Straps hook onto a vacuum hand lifter at four points, and this part is one of them. The lifter is rated at 170 kg, so each point takes 417 N straight up. Measured from the lifter's centre line, the wall of its plastic tower stands at 32 mm; the part is held between the tower's floor and the plastic deck below, by a 4.2 mm tapping screw into that deck at 18 mm. An air spigot 11.7 mm across stands on the centre line between two opposite parts. The collar round the tower leaves a gap 20.3 mm wide at the deck for it. The strap's hook is of 8 mm wire and needs room outside the wall. It is used in rain; 8,000 are needed a year.

Hanging 170 kg on a plastic boss is a risk, so a steel foot reaches under the tower and the tower's floor holds it down. That does not take the load off plastic: the floor is plastic too, and tapping screws in the deck hold it. The foot pivots on its inner end and lifts the floor at the wall with 417 x 38.4 / 22 = about 730 N. Floor and screws are unproven until a built lifter has been pulled at twice the load, 834 N on each eye; no strap is to be used before that. The foot starts 10 mm from the centre line, clear of the spigot, and turns up with its outer face at 50 mm.

The pull acts about 16.4 mm outside the tower's wall, which bends the foot there. A strip 20 x 3.42 mm has a modulus of 39 mm³, so the stress is 417 x 16.4 / 39 = 175 MPa, half the yield of S355. At 2.5 mm thick it would be about 335 MPa, close to yield.

The upright is 23 mm tall with a round top and a 9 mm hole, leaving 5.5 mm of steel above and beside it. The hole's edge is under 1 mm from the bend, so it is drilled after bending. At 8,000 a year a die for outline and screw hole pays. Zinc plating follows.

CAD program (CadQuery, mm):

```python
"""Anchor eye. The foot reaches under the tower, and its screw goes through it."""

import cadquery as cq

GRID_X = 18
EYE_T, EYE_W, EYE_X, EYE_H, EYE_HOLE, EYE_R, EYE_HEEL, EYE_HEEL_R, EYE_CLEAR = 3.42, 20, 50, 23, 9, 4.3, 10, 2, 5.2


def bent_strip(heel, x, h, t, r):
    """The section of a bent sheet, from its heel along the foot and up to its top."""
    return (
        cq.Workplane("XZ")
        .moveTo(heel, 0)
        .lineTo(x - t - r, 0)
        .tangentArcPoint((x, t + r), relative=False)
        .lineTo(x, h)
        .lineTo(x - t, h)
        .lineTo(x - t, t + r)
        .tangentArcPoint((x - t - r, t), relative=False)
        .lineTo(heel, t)
        .close()
    )


outline = (
    cq.Workplane("YZ")
    .slot2D(2 * EYE_H, EYE_W, 90)
    .moveTo(0, EYE_H - EYE_W / 2)
    .circle(EYE_HOLE / 2)
    .extrude(EYE_X)
)
screw_hole = cq.Workplane("XY").moveTo(GRID_X, 0).circle(EYE_CLEAR / 2).extrude(EYE_T)

eye = (
    bent_strip(EYE_HEEL, EYE_X, EYE_H, EYE_T, EYE_R)
    .extrude(EYE_W / 2, both=True)
    .intersect(outline)
    .edges("|Z and <X")
    .fillet(EYE_HEEL_R)
    .cut(screw_hole)
)

result = eye
```
